Two of a spraying drone's four rotors turn anticlockwise, seen from above, and each has two of these folding blades. A blade swings on a 10 mm pin, 34 mm from the shaft, in a pressed-in bush 12 mm in outside diameter; 8 mm of height is free between the washers, and a rubber ring under the lower one takes up the tolerance. The hub's boss begins 18.5 mm inboard of the pin, and the machine's shell begins 390 mm from the shaft. A pair must lift 65 N at 3,250 rpm for about 2 N m, and 125 N at 4,500 rpm. The pull on the pin then reaches about 2 kN. Blades meet spray, sun and grit. We need 400 a year, well matched in weight.

Hover power falls as the disc grows, so the blade reaches 355 mm from the shaft and leaves 35 mm to the shell. Its pitch angle falls from 20° near the root to 6° at the tip, because the tip moves faster. The widest chord is 69 mm. Thickness falls outwards, where weight would add most to the pull.

A twisted aerofoil at 400 a year suits injection moulding, which also repeats weight well. Glass-filled PA6 gives the stiffness. The trailing edge is kept at 0.8 mm or more, measured upright, so that it fills; square to the skin that is about 0.7 mm where the pitch is steepest.

The root is 8 mm high and 34 mm wide. Solid, it would sink and cool slowly, so I core it from both faces to a 3.5 mm web between a 3.5 mm ring round the eye and an outer rim about 3 mm wide. Across the eye about 135 mm² remains, and 2 kN gives about 15 MPa. The inner end is round about the pin and clears the hub's boss by 1.5 mm. Lift and lifetime still need a test stand.

The model, in build123d:

```python
"""Blade CCW. The origin is on the pin's axis, at the root's mid-height; X runs out to the tip and Z is up. The rows' radii count from the shaft."""

import math
from build123d import *

BLADE_PIVOT = 34
BLADE_ROOT_T = 8
BLADE_EYE = 12
BLADE_ROWS = [
    (48, 16, -16, 0, 8, 8, 8, 0), (53, 16, -16.5, 1, 6, 5.8, 5.8, 0), (58, 16, -18, 3, 5, 4.6, 4.6, 0), (66, 16, -23, 10, 4.8, 3.4, 3, 0.4), (75, 17, -32, 17, 4.8, 2.4, 1.6, 1.2),
    (85, 19, -41, 20, 4.7, 1.8, 1, 2), (97, 20, -45, 20, 4.6, 1.5, 0.8, 2.6), (113, 20, -44, 18.5, 4.4, 1.4, 0.8, 2.8), (138, 19, -40, 15.5, 4.2, 1.3, 0.8, 2.6),
    (170, 18, -34, 13, 3.9, 1.2, 0.8, 2.3), (215, 17, -28, 10.5, 3.4, 1.1, 0.8, 2), (260, 15, -24, 8.5, 2.9, 1, 0.8, 1.7), (310, 13, -19, 7, 2.3, 0.9, 0.8, 1.4),
    (355, 10, -14, 6, 1.7, 0.8, 0.8, 1),
]
BLADE_CROWN = 1  # both edges are round, and stand this far out at most
BLADE_WALL, BLADE_CORE_END = 3.5, 21  # the root is cored out to a web between eye and rim
CUT = Mode.SUBTRACT
ON_BASE = (Align.CENTER, Align.CENTER, Align.MIN)
FLIP = Rot(180, 0, 0)


def rod(diameter, start, end, at=Location(), mode=Mode.ADD):
    """A cylinder along the Z of a place."""
    with Locations(at * Pos(0, 0, min(start, end))):
        Cylinder(diameter / 2, abs(end - start), align=ON_BASE, mode=mode)


def blade_chord(row, hand):
    """Leading and trailing edge of a row; hand 1 turns anticlockwise, seen from above."""
    return [Vector(row[0] - BLADE_PIVOT, hand * y, y * math.tan(math.radians(row[3]))) for y in row[1:3]]


def blade_section(row, hand):
    thickness, nose, tail, camber = row[4:]
    lead, trail = blade_chord(row, hand)
    aerofoil = [(0, 0, nose), (0.06, 0.52, nose), (0.16, 0.86, nose), (0.32, 1, nose), (0.55, 0.82, tail), (0.8, 0.4, tail), (1, 0, tail)]  # share of the chord, of the thickness
    skins = [[lead + (trail - lead) * u + Vector(0, 0, 4 * camber * u * (1 - u) + side * (edge + (thickness - edge) * full) / 2) for u, full, edge in aerofoil] for side in (1, -1)]
    upper, lower = [Edge.make_spline(skin, parameters=[u for u, *_ in aerofoil]) for skin in skins]
    front = Edge.make_three_point_arc(skins[1][0], lead + Vector(0, hand * min(0.35 * nose, BLADE_CROWN)), skins[0][0])
    back = Edge.make_three_point_arc(skins[0][-1], trail - Vector(0, hand * min(0.25 * tail, BLADE_CROWN)), skins[1][-1])
    return Face(Wire([upper, back, lower, front]))


hand = 1

radius, half = BLADE_ROWS[0][:2]
with BuildPart() as wing:
    loft([blade_section(row, hand) for row in BLADE_ROWS])
    with BuildSketch(Plane.YZ) as root:
        with BuildLine():
            edge = ThreePointArc((half, BLADE_ROOT_T / 2), (half + BLADE_CROWN, 0), (half, -BLADE_ROOT_T / 2))
            Polyline(edge @ 1, (0, -BLADE_ROOT_T / 2), (0, BLADE_ROOT_T / 2), edge @ 0)
        make_face()
    revolve(axis=Axis.Z, revolution_arc=180)
    extrude(root.sketch + root.sketch.mirror(Plane.XZ), radius - BLADE_PIVOT, dir=(1, 0, 0))
    for side in (Location(), FLIP):
        with BuildSketch(Plane(side).offset(BLADE_WALL / 2)) as core:
            Circle(half + BLADE_CROWN - BLADE_WALL)
            Rectangle(BLADE_CORE_END, 2 * (half + BLADE_CROWN - BLADE_WALL), align=(Align.MIN, Align.CENTER))
            fillet(core.vertices().group_by(Axis.X)[-1], 2 * BLADE_WALL)
            Circle(BLADE_EYE / 2 + BLADE_WALL, mode=CUT)
        extrude(amount=BLADE_WALL, mode=CUT)
    rod(BLADE_EYE, -BLADE_ROOT_T, BLADE_ROOT_T, mode=CUT)

result = wing.part
```
